Wires pass through the middle of each big arm joint, where a hollow motor shaft spins at up to 3,000 rpm. We need a tube that shields them, turns with the joint's output and carries the ring of the joint's angle encoder. Heights are from the gearbox's output face, in mm.

The output flange holds the tube in a 17.02 bore from −11 to −2. The motor shaft's bore is 19.5 and ends at 98. Behind it sit, in order, a shim from 103.6, the encoder's ring (16.97 bore, a light press, 104.6 to 108.6), and a ball bearing (17 bore, 111.6 to 116.6). The ring must run true to the output and rest against a firm stop.

Inside go two 3.2 wires with M3 ring lugs and one 2 mm lead. The joint turns at 180°/s. 30 a year.

The tube has to be thin, straight and true at both ends. It is turned from 6061 with a little stock left on the two seats, and both are then ground on one axis to 16.99 mm. That alone doesn't make the encoder's ring run true to the output flange: the front seat has 0.03 mm of play over its 9 mm, and a tube bonded askew could carry the ring, 113 mm further back, nearly 0.4 mm off centre. So a jig must hold the flange and the rear seat on one axis while the bond sets.

It is 127.6 mm long, from the flange's outer end to the bearing's rear face. Between the seats it is 18 mm across, which leaves 0.75 mm all round inside the spinning shaft. The bore is 15 mm, room for the three leads side by side and for the lugs to pass one after another.

The step from 18 to 17 mm does two jobs. In front it sets how deep the tube goes into the flange, where 9 mm of seat is bonded. At the rear it is the firm stop for the shim and the encoder's ring. The wall under the seats is only 1 mm, which will do because the tube carries no joint torque.

Both edges of the bore are rounded to a radius of 0.4 mm, because the wires would chafe on a sharp rear edge as the joint turns. Beside the 0.3 mm chamfer outside, that leaves a flat 0.3 mm wide on each end face.

The model, in CadQuery:

```python
"""Large centre tube."""

import cadquery as cq

BOARD_T = 1.6
STANDOFFS = (20, 10, 6)
ENCODER_RING, ENCODER_GAP = (6, 4), 0.4  # by how much it is wider than its bore, and its height
ENCODER_SHIM = 1

floor = 11
seat, depth = 21, 27.5  # reducer
winding = 24  # motor
web = 9
tube, tube_wall, tail = 18, 1.5, (17, 26, 5, 19.9)  # centre tube and its bearing

body_end = seat + depth
web_z = body_end + winding + 3.5
web_end = web_z + web
board_z = web_end + STANDOFFS[0]
board_top = board_z + BOARD_T
plate_z = board_top + STANDOFFS[1]
tail_z = plate_z - tail[2] - 1
ring_z = tail_z - BOARD_T - ENCODER_GAP - ENCODER_RING[1]
shim_z = ring_z - ENCODER_SHIM

# journals: in the output flange, and for the encoder's shim and ring and the bearing
start, front = -floor, -2
rear, end = shim_z, plate_z
bore, r, journal = tube / 2 - tube_wall, tube / 2, (tail[0] - 0.01) / 2

body = cq.Workplane("XY").workplane(offset=front).circle(r).extrude(rear - front)

result = (
    cq.Workplane("XY")
    .workplane(offset=start)
    .circle(journal)
    .extrude(end - start)
    .union(body)
    .faces(">Z")
    .workplane(origin=(0, 0, end))
    .hole(2 * bore)
    # round where the wires rub
    .faces("<Z or >Z")
    .edges(cq.selectors.RadiusNthSelector(0))
    .fillet(0.4)
    .faces("<Z or >Z")
    .edges(cq.selectors.RadiusNthSelector(-1))
    .chamfer(0.3)
)
```
